At the end of a gripper's motor shaft, one small part must clamp the rotor's hub and carry the magnet that an angle sensor reads. Measure from the hub's end face. The shaft's M5 × 0.5 thread begins 1 mm out from that face and ends at 6.7 mm. The face lies in a recess 12.5 mm across and 3.5 deep.

The magnet is 6 mm across and 2.5 thick, magnetised across its diameter. The sensor's board lies 12 mm from the face, and the magnet should end 2 to 3 mm short of it. A key carries the motor's torque, so this part only clamps. It turns at up to 1,840 rpm in a dry, sealed room. The yearly need is 1,000.

The magnet must run true to the shaft, and its field must not be drawn aside. Brass is non-magnetic and turns cleanly, and the thread and magnet pocket are cut in one chucking so that they share an axis.

A length of 9.5 mm brings the magnet's face to 2.5 mm from the board. The pocket is 6.05 mm across and as deep as the magnet, which is bonded in flush. Its floor is 7 mm from the hub's face, so the shaft's end stops 0.3 mm short of the magnet and cannot push it out. The thread engages for over 5 mm, about one diameter.

The motor reverses with every grip, and a dry thread could creep round. The clamp would then slacken and the sensor misread the rotor's angle. So the thread is set with medium-strength threadlocker, which a spanner can still break loose, and the sensor is zeroed to the rotor once that has cured. The threadlocker goes on the shaft's thread, cleaned of oil, so that the nut wipes any excess toward the hub and not into the magnet's pocket.

The outside is 11.5 mm, which leaves 0.5 mm all round in the hub's recess. The end with the magnet stands clear of that recess, so two flats go there, 10 mm apart and 3.5 long, for a thin spanner.

The model, in build123d:

```python
"""Magnet nut. The hub's end face is at z = 27; the nut reaches from there toward -z, and the magnet's face is at z = 17.5."""

from build123d import *

LEAD_IN = 0.3  # chamfer at the mouth of the magnet's pocket
HUB_SEAT = 27
MAGNET, MAGNET_Z, MAGNET_NUT_D, MAGNET_NUT_FLATS = (6, 2.5), 17.5, 11.5, (10, 3.5)
TAIL_THREAD = 5  # M5 x 0.5, set with medium-strength threadlocker
UP = (Align.CENTER, Align.CENTER, Align.MIN)


def rounded(corners):
    """A polygon through corners (x, y, radius)."""
    turn = sum(a[0] * b[1] - b[0] * a[1] for a, b in zip(corners, [*corners[1:], corners[0]]))
    with BuildSketch() as polygon:
        Polygon(*[c[:2] for c in (corners if turn > 0 else corners[::-1])], align=None)
        for x, y, radius in corners:
            if radius:
                fillet(polygon.vertices().sort_by_distance((x, y, 0))[0], radius)
    return polygon.sketch


def turned(steps):
    """Half the section of a turned piece, through corners (diameter, z) or (diameter, z, chamfer)."""
    with BuildSketch(Plane.XZ) as section:
        add(rounded([(d / 2, z, 0) for d, z, *_ in steps]))
        for d, z, *size in steps:
            if size:
                chamfer(section.vertices().sort_by_distance((d / 2, z, 0))[0], size[0])
    return section.sketch


pocket, floor = MAGNET[0] + 0.05, MAGNET_Z + MAGNET[1]
with BuildPart() as nut:
    revolve(turned([
        (pocket, MAGNET_Z, LEAD_IN), (MAGNET_NUT_D, MAGNET_Z, 0.5), (MAGNET_NUT_D, HUB_SEAT, 0.5),
        (TAIL_THREAD, HUB_SEAT), (TAIL_THREAD, floor), (pocket, floor)]), Axis.Z)
    with Locations((0, 0, MAGNET_Z)), GridLocations(0, MAGNET_NUT_FLATS[0] + MAGNET_NUT_D, 1, 2):
        Box(MAGNET_NUT_D, MAGNET_NUT_D, MAGNET_NUT_FLATS[1], align=UP, mode=Mode.SUBTRACT)

result = nut.part
```
